Grippers and other tools are bolted to this part at the end of a robot arm. It passes their load to a force-sensing disc behind it, and to nothing else.

Heights are from the tool face, negative toward the arm.
- Tool side: ISO 9409-1-50-4-M6, with a 63 mm outside diameter, M6 threads at 45° and the pin hole at 90°.
- Sensing disc: front face at −19.5, 6 mm thick, with an 8 mm centre bore. It is rigid only within 26 mm diameter.
- Four M4 × 12 screws come through the disc on a 17 mm circle at 45°. Two 3 mm dowels, 8 mm long, sit at 90° and 270° on a 19 mm circle.
- Surrounding case: 63.4 mm bore from −6.5 to −13.5, then a 48 mm hole to −19.5. An O-ring of 1.5 mm cord seals in the larger bore.
- Loads: 50 N, 10 N m of tilt, 28 N m about the axis.
- IP54. 3,000 a year.

The standard fixes the front and the disc fixes the back; what remains is a stiff link that touches neither case nor the disc's flexible part. It is turned from 6061-T6 in two chuckings, then drilled and tapped.

The plate is 13 mm thick. Its back stops 0.5 mm short of the case's step. From there a 26 mm hub, exactly the disc's rigid zone, runs back to −19.5. A 3 mm long pilot centres it in the disc's bore.

The M6 threads are 8 mm deep and their 5 mm drill goes to 11 mm at full width. Its 118° point reaches 1.5 mm further, so 0.5 mm of floor stays closed against splashes; the drill must go no deeper. The O-ring's groove has a 61 mm floor, which squeezes the cord by 20 % in the 63.4 mm bore.

Even without friction from the screws, 28 N m puts 28,000 / 19 = 1.47 kN on each dowel. Over 3 × 4 mm that is 123 MPa of bearing pressure, well within the alloy's yield.

The part in FreeCAD (millimetres):

```python
"""Tool plate."""

import math

import FreeCAD as App
import Part
from FreeCAD import Vector

LEAD_IN = 0.4
SLIP = 0.02  # off a shaft's radius: pilots and bonded seats
REAMER_LEAD = 0.6  # a blind reamed hole is so much deeper than its pin
DOWEL_PRESS = 0.02  # undersize of a dowel reamer
PITCH = {2.5: 0.45, 3: 0.5, 4: 0.7, 6: 1, 8: 1.25}
TOOL_R, TOOL_BOLT_R, TOOL_RECESS, TOOL_PIN = 31.5, 25, (15.75, 6.2), (6, 6.5)  # ISO 9409-1-50-4-M6
TOOL_PLATE = 13
TOOL_THREAD = 8
TOOL_SINK = 7.5
TOOL_SEAL = (30.5, 1.5, -9.5)  # O-ring: bore radius, cord, height
FLEXURE_Z = -19.5
FLEXURE_HUB = 13
HUB_SCREW_R = 8.5
HUB_DOWEL_R = 9.5
HUB_PILOT = 4
HUB_THREAD = 7.1
DOWELS = {"Small drive dowel": (3, 8)}
DOWN = Vector(0, 0, -1)
UP = Vector(0, 0, 1)


def circle_of(r, count, z=0, start=0):
    angles = [math.radians(start + 360 * k / count) for k in range(count)]
    return [Vector(r * math.cos(a), r * math.sin(a), z) for a in angles]


def section(*corners):
    """Half section of a round piece. A corner is (radius, z) or (radius, z, chamfer)."""
    points = [Vector(c[0], 0, c[1]) for c in corners]
    outline = []
    for k, (r, z, *edge) in enumerate(corners):
        corner = points[k]
        if edge:
            for neighbour in (points[k - 1], points[(k + 1) % len(points)]):
                along = neighbour - corner
                outline.append(corner + along * (edge[0] / along.Length))
        else:
            outline.append(corner)
    return Part.Face(Part.makePolygon(outline + outline[:1]))


def drilled(shape, places, d, depth, direction=DOWN):
    for place in places:
        shape = shape.cut(Part.makeCylinder(d / 2, depth, place, direction))
    return shape


def tapped(shape, places, d, depth, direction=DOWN):
    """Blind threads from each place, with the tap drill three pitches deeper."""
    shape = drilled(shape, places, d, depth, direction)
    return drilled(shape, places, d - PITCH[d], depth + 3 * PITCH[d], direction)


def dowelled(shape, places, dowel, direction=DOWN):
    """Reamed holes that hold half of a dowel's length."""
    d, length = DOWELS[dowel]
    return drilled(shape, places, d - DOWEL_PRESS, length / 2 + REAMER_LEAD, direction)


def hub_dowels():
    return circle_of(HUB_DOWEL_R, 2, FLEXURE_Z, 90)


(recess, deep), (groove, cord, z) = TOOL_RECESS, TOOL_SEAL
pilot, half = HUB_PILOT - SLIP, cord * 2 / 3
profile = section((0, FLEXURE_Z - 3), (pilot, FLEXURE_Z - 3, LEAD_IN), (pilot, FLEXURE_Z), (FLEXURE_HUB, FLEXURE_Z), (FLEXURE_HUB, -TOOL_PLATE), (TOOL_R, -TOOL_PLATE, 0.3),
                  (TOOL_R, z - half), (groove, z - half), (groove, z + half), (TOOL_R, z + half), (TOOL_R, 0, 0.8), (recess, 0, 0.8), (recess, -deep), (0, -deep))
plate = profile.revolve(Vector(0, 0, 0), Vector(0, 0, 1), 360)
plate = tapped(plate, circle_of(TOOL_BOLT_R, 4, 0, 45), 6, TOOL_THREAD)
for place in circle_of(TOOL_BOLT_R, 4, 0, 45):
    plate = plate.cut(Part.makeCone(TOOL_SINK / 2, 0, TOOL_SINK / 2, place, DOWN))
plate = drilled(plate, [Vector(0, TOOL_BOLT_R, 0)], *TOOL_PIN)
plate = tapped(plate, circle_of(HUB_SCREW_R, 4, FLEXURE_Z, 45), 4, HUB_THREAD, UP)
plate = dowelled(plate, hub_dowels(), "Small drive dowel", UP)

result = plate.removeSplitter()
Part.show(result)
```
